Design the lid for the control cavity in a guitar's back. Seen from the back, with the datum where the centreline crosses the saddle line, the cavity's corners are at (-58, 8), (-88, -92), (-130, -72), (-140, 3), (-100, 72) and (-66, 72), each rounded by 14 mm.

The lid must lie flush with the back, as it rests against the player; allow 50 N from a hip or a belt. You may let it into the wood around the cavity, which is hardwood about 40 mm deep, but another cover's straight edge runs at x -44. A 0.1 mm screening foil of the same outline is stuck to its inner face. The nearest solder lug lies 9.5 mm in from the back's surface and must never be touched. A repairer takes the lid off now and then with an ordinary screwdriver. 4,000 a year.

ABS sheet of 2 mm insulates, gives under a knock without cracking, and can be cut on a steel-rule die. The holes are countersunk afterwards.

The outline follows the cavity 10 mm outside its edge. That gives the screws a ledge and still stays 4 mm from the neighbouring cover. With the foil, the lid needs a recess 2.1 mm deep to lie flush.

Five 3 mm holes with 5 mm countersinks sit 4 to 5 mm in from the edge, about 85 mm apart round the lid. The pilots then have about 4.5 mm of wood toward the cavity, and the heads lie flush.

The cavity is about 80 mm wide. Pressed with 50 N in the middle, the sheet gives roughly 0.017 × 50 × 80² / 1,750 = 3 mm. The lugs are 7.4 mm away from the foil, so they stay clear.

The part in CadQuery (millimetres):

```python
"""Control cover. Drawn as it is seen from the back."""

import cadquery as cq

CONTROL_ROUT = [(58, 8), (88, -92), (130, -72), (140, 3), (100, 72), (66, 72)]
CONTROL_R = 14
COVER_T = 2
COVER_LIP = 10
CONTROL_SCREWS = [(53, 12), (76, -70), (137, -65), (138, 18), (86, 78)]
SMALL_SCREW = (3, 5)


d, sink = SMALL_SCREW

result = (
    cq.Workplane("XY")
    .polyline(CONTROL_ROUT)
    .close()
    .offset2D(COVER_LIP, "intersection")
    .extrude(COVER_T)
    .edges("|Z")
    .fillet(CONTROL_R + COVER_LIP)
    .faces(">Z")
    .workplane(origin=(0, 0, 0))
    .pushPoints(CONTROL_SCREWS)
    .cskHole(d, sink, 90)
    .mirror("YZ")
)
```
